Background: a bridge travels along two box girders, driven by pinions that run in racks on the girders' inner sides. This is the side plate of the rear length that carries the rack. x runs from the rear column, z from the girder's mid-height.

- It fits between flanges 240 mm apart and end plates at x = -1,600 and 960.
- The rack takes M8 screws at z = 75, x = -1,454, -1,071, -688, -305 and 78. It is bedded in epoxy. The drive's peak is 12 kN, shared by two pinions.
- On one of the two girders, a limit-switch flag takes M6 screws at z = -75, x = 229 and 252.
- The rail above puts up to 19 kN of shear into this side.
- Riggers must be able to sling the girder level; its middle is at x = -318.
- Each plant has one such piece a side: four a year.

Shear is the main load and it is small, so the web can be thin; the rack's screws ask for more. Laser-cut S355 of 10 mm gives an M8 screw 1.25 diameters of thread. The plate is 2,560 x 240 mm and fits between the flanges.

The rack's five threads and the flag's two are cut in line after welding, when the girder has stopped moving. Only one girder uses the flag's threads, but with them in every piece there is one part instead of two.

For the riggers there are two 50 mm holes at x = -1,155 and 580. Their midpoint is 30 mm from the girder's middle, so it hangs close to level. They lie 10 mm below mid-height, away from rack and flanges. At a hole, 19,000 N over 190 x 10 mm is 10 MPa.

The part in CadQuery (millimetres):

```python
"""Rear inner web. Here x runs from the front column, so the rear column stands at x = 7500; y is the height from the girder's mid-height."""

import cadquery as cq


def row(count, pitch, centre=0):
    return [centre + (k - (count - 1) / 2) * pitch for k in range(count)]


RUNWAY_Z = 2600  # underside
RUNWAY_X = (-975, 8485)
SPLICE_X = 5880
RUNWAY_H = 280
FLANGE_T = 20
WEB_T = 10
SPLICE_T = 20
CAP_T = 25
RUNWAY_MID = RUNWAY_Z + RUNWAY_H / 2
REAR_RUN = (SPLICE_X + SPLICE_T, RUNWAY_X[1] - CAP_T)
SLING_HOLES = (1240, 3650, 6345, 8080)
SLING_D = 50
RACK_PITCH = 383  # long racks are drilled to order
MODULE = 4
TEETH = 20
PINION_R = MODULE * TEETH / 2
RACK_HOLE = 20  # from the pitch line
X_RACK_MID = 3365
X_RACK_HOLES = row(23, RACK_PITCH, X_RACK_MID)
SWITCH_PAST = 4  # a limit switch trips this far beyond the range
FLAG = (120, 30, 35)  # trips the limit switch of bridge or carriage: length, width, height
FLAG_SCREWS = [(25, 0), (48, 0)]
X_RANGE = (-290, 8120)  # bridge
X_SWITCH = (-480, 2665)
SHAFT_Z = 2755


def within(run, spots):
    return [(x, y) for x, y in spots if run[0] < x < run[1]]


X_RACK_Z = SHAFT_Z + PINION_R


def flags(switch, limits):
    """The middle and the outward sense of the flag at each end of a range."""
    return [(switch + end + u * (SWITCH_PAST + FLAG[0] / 2), u) for end, u in zip(limits, (-1, 1))]


X_FLAGS = flags(X_SWITCH[0], X_RANGE)
X_FLAG_SCREWS = [(x + u * v, X_SWITCH[1] - RUNWAY_MID) for x, u in X_FLAGS for v, _ in FLAG_SCREWS]

run = REAR_RUN

result = (
    cq.Workplane("XY")
    .box(run[1] - run[0], RUNWAY_H - 2 * FLANGE_T, WEB_T)
    .translate(((run[0] + run[1]) / 2, 0, 0))
    .faces(">Z")
    .workplane(origin=(0, 0, 0))
    .pushPoints(within(run, [(x, -10) for x in SLING_HOLES]))
    .hole(SLING_D)
    .pushPoints(within(run, [(x, X_RACK_Z + RACK_HOLE - RUNWAY_MID) for x in X_RACK_HOLES]))
    .hole(8)
    .pushPoints(within(run, X_FLAG_SCREWS))
    .hole(6)
)
```
